The right rear post of a glass showcase joins the deck to the roof. Datum: cabinet's middle, front face, floor.

- Deck at z = 840, roof at z = 1,826; end plates with two M6 bolts each, at x = 325 and 378, y = 720, are welded inside the post.
- Cabinet's side at x = 390; back wall's inner face at y = 739, rail brackets in front up to y = 697.
- Back wall screws (tapping, 4.2 mm) at x = 381, z = 880, 1,152, 1,248, 1,520 and 1,786. A handle on the back wall beside the middle two, at x = 366, is pulled with 165 N to tilt the machine.
- The side pane's gasket bears on the front at x = 376.5 to 384.5; its stop angle is screwed on at x = 365, z = 891, 1,270 and 1,649.
- Shelf brackets, 2 mm thick with two hooks 67 mm apart, hang at x = 327 at heights the operator chooses.
- A lighting cable runs up inside.
- 100 N of roof weight; 500 a year.

The cable is laid in and the back wall screwed on from behind, so the post is a channel that is open to the rear: 77 mm wide, 39 mm deep and 986 mm long. The cable stays within reach until the back wall closes it. A 16 mm lip on the outer side takes the back wall's screws.

The sheet is 1.5 mm DC01, laser cut and folded. A 4.2 mm tapping screw has a pitch of 1.4 mm, so this thickness gives it a full turn of thread. The handle pulls on the back wall 15 mm inboard of the two screws beside it, and the wall pries on the edge of the lip's flat, 6 mm outboard of them. So its 165 N comes to as much as 165 / 2 × (15 + 6) / 6 = 290 N on each screw; in 1.5 mm steel such a screw pulls out only at over 1,000 N.

Nine slots, 2.4 × 20 mm at 67 mm pitch, start at z = 1,034. The pitch equals the hooks' spacing, so a bracket fits at any of eight heights.

The part in build123d (millimetres):

```python
"""Right post."""

from build123d import *

skin = 1
stout = 1.5
pilot = 3.2
width = 780
depth = 740
half = width / 2
deck = 840
roof_low = 1826
handle_z = 1200
handle_pitch = 96
back_screws = [(x, z) for x in (-381, 381) for z in (880, handle_z - handle_pitch / 2, handle_z + handle_pitch / 2, 1520, 1786)]
post_in, post_y, post_lip = 313, 700, 16
slot_x, slot_size, slot_pitch, slot_z = 327, (2.4, 20), 67, 1034
glass_stop_x = 365
glass_stop_z = 1270
glass_stop_screws = (-379, 0, 379)
AXES = {"x": Vector(1, 0, 0), "y": Vector(0, 1, 0), "z": Vector(0, 0, 1)}


def across(axis, at):
    """The sketch plane across an axis: (y, z) across x, (x, z) across y, (x, y) across z."""
    return {"x": Plane.YZ.offset(at), "y": Plane.XZ.offset(-at), "z": Plane.XY.offset(at)}[axis]


def bosses(axis, start, end, d, points=((0, 0),), mode=Mode.ADD):
    with BuildSketch(across(axis, start)) as circles:
        with Locations(*points):
            Circle(d / 2)
    extrude(circles.sketch, amount=end - start, dir=AXES[axis], mode=mode)


def holes(axis, start, end, d, points=((0, 0),)):
    bosses(axis, start, end, d, points, Mode.SUBTRACT)


def fold(axis, start, end, points, t, radii=None):
    """Sheet that runs along an axis. Its section lies to the left of the points; bends have an inside radius of t, or of radii."""
    path = [Vector(*p) for p in points]
    ways = [(b - a).normalized() for a, b in zip(path, path[1:])]
    left = [Vector(-w.Y, w.X) for w in ways]
    other = [p + (a + b) * (t / (1 + a.dot(b))) for p, a, b in zip(path, left[:1] + left, left + left[-1:])]
    with BuildSketch(across(axis, start)) as section:
        Polygon(*other[::-1], *path, align=None)
        for k, r in enumerate(radii or [t] * (len(path) - 2), 1):
            outer, inner = (path[k], other[k]) if ways[k - 1].cross(ways[k]).Z > 0 else (other[k], path[k])
            fillet(section.vertices().sort_by_distance(inner)[0], r)
            fillet(section.vertices().sort_by_distance(outer)[0], r + t)
    extrude(section.sketch, amount=end - start, dir=AXES[axis])


slots_z = [slot_z + k * slot_pitch for k in range(9)]


def post(side):
    back = depth - skin
    section = [(side * x, y) for x, y in ((post_in, back), (post_in, post_y), (half, post_y), (half, back), (half - post_lip, back))]
    fold("z", deck, roof_low, section[::side], stout)
    with BuildSketch(across("y", post_y)) as slots:
        with Locations(*((side * slot_x, z) for z in slots_z)):
            Rectangle(*slot_size)
    extrude(slots.sketch, amount=-stout, mode=Mode.SUBTRACT)
    holes("y", post_y, post_y + stout, pilot, [(side * glass_stop_x, glass_stop_z + z) for z in glass_stop_screws])
    holes("y", back - stout, back, pilot, [(x, z) for x, z in back_screws if x * side > 0])


with BuildPart() as right:
    post(1)

result = right.part
```
